This is the side wall of the turning turret of a small robot arm; it carries one arm servo on its outer face. Take x forward from the turning axis and z up from the table. The servo's 22.8 x 12.2 mm case passes through at (8.7, 60), with its clamp's M3 screws 10.5 mm above and below. Front and rear cross plates meet the wall at x = ±25.5, z = 39.5, each with two 3 x 5 mm tabs 6.5 mm above and below an M3 screw. On the right-hand wall a levelling rod pivots on an M3 screw at (-19.7, 77.5) and pulls with up to 1.5 N. The fixed deck below ends at z = 25. The servo stalls at 0.14 N m; 4,000 walls a year, two for each arm.

Both walls have the same interfaces apart from the rod, so one outline serves left and right, and the rod's hole is simply cut in both. It is laser-cut from 3 mm acrylic.

The plate is 59 mm long, which leaves about 2 mm of sheet outside the cross plates' slots. Its lower edge is at 27.5, so it turns 2.5 mm above the deck. The top slopes up from 72 at the front to a peak near the rod's pivot, because only that corner needs the height; about 3 mm of material surrounds the hole there.

Clamp and rod screws form their threads in 2.6 mm holes. The cross plates' screws pass through 3.2 mm holes to nuts beyond. The slots are 3.3 x 5.2 mm to allow for sheet thickness, and their corners are relieved with small rounds, so that the tabs seat and no sharp corner starts a crack.

The part in CadQuery (millimetres):

```python
"""Side plate, drawn lying flat: x is forward from the turning axis, y is the height above the table, and z runs through the sheet."""

import math
import cadquery as cq


def polar(start, length, angle):
    """The point that lies a length from start, at an angle above x."""
    return (start[0] + length * math.cos(math.radians(angle)), start[1] + length * math.sin(math.radians(angle)))


T = 3  # extruded acrylic sheet, within 0.15
RUN_HOLE = 3.2  # an M3 screw passes or turns in it
TIGHT_HOLE = 2.6  # an M3 screw forms its thread in it
PLAY = 0.2  # along a tab in its slot, and on each face of a pivot, where the screw sets it
SHEET_PLAY = 0.3  # over the thickness of a tab
RELIEF = 0.4  # radius in the corners of a tab slot
SERVO_L, SERVO_W = 22.8, 12.2
SERVO_MID = 5.3  # from the output to the middle of the case
WINDOW_L, WINDOW_W = SERVO_L + 0.5, SERVO_W + 0.5
COLLAR_SCREW = 10.5  # to each side of the case
SHOULDER = (14, 60)
TURRET_L = 59
SIDE_BOTTOM, SIDE_FRONT_TOP, SIDE_BACK_TOP = 27.5, 72, 70
SIDE_PEAK, SIDE_TOP_R, SIDE_BOTTOM_R = (-22, 82.5), 4, 2
CROSS_X = 25.5
CROSS_Z = 39.5
CROSS_TAB = 5
CROSS_TAB_PITCH = 13
BACK_ARM, BACK_ANGLE = 38, 152.5  # from the servo's output, at SHOULDER, to the rod's pivot: length, and angle above x
SIDE_PIN = polar(SHOULDER, BACK_ARM, BACK_ANGLE)


def tab_slot(length, width):
    """The slot for a tab of that section, with its corners relieved."""
    length, width = (size + (SHEET_PLAY if size == T else PLAY) for size in (length, width))
    return (
        cq.Workplane("XY")
        .rect(length, width)
        .extrude(T)
        .rarray(length - RELIEF, width - RELIEF, 2, 2)
        .circle(RELIEF)
        .extrude(T)
    )


half, slot = TURRET_L / 2, tab_slot(T, CROSS_TAB)
window_x, window_y = SHOULDER[0] - SERVO_MID, SHOULDER[1]

plate = (
    cq.Workplane("XY")
    .polyline([(-half, SIDE_BOTTOM), (half, SIDE_BOTTOM), (half, SIDE_FRONT_TOP), SIDE_PEAK, (-half, SIDE_BACK_TOP)])
    .close()
    .extrude(T)
)
plate = plate.edges("|Z").edges("not <Y").fillet(SIDE_TOP_R)
plate = plate.edges("|Z").edges("<Y").fillet(SIDE_BOTTOM_R)

plate = (
    plate.pushPoints([(window_x, window_y)])
    .rect(WINDOW_L, WINDOW_W)
    .cutThruAll()
    .pushPoints([(window_x, window_y - COLLAR_SCREW), (window_x, window_y + COLLAR_SCREW), SIDE_PIN])
    .circle(TIGHT_HOLE / 2)
    .cutThruAll()
    .pushPoints([(-CROSS_X, CROSS_Z), (CROSS_X, CROSS_Z)])
    .circle(RUN_HOLE / 2)
    .cutThruAll()
)
for x in (-CROSS_X, CROSS_X):
    for y in (CROSS_Z - CROSS_TAB_PITCH / 2, CROSS_Z + CROSS_TAB_PITCH / 2):
        plate = plate.cut(slot.translate((x, y, 0)))

result = plate
```
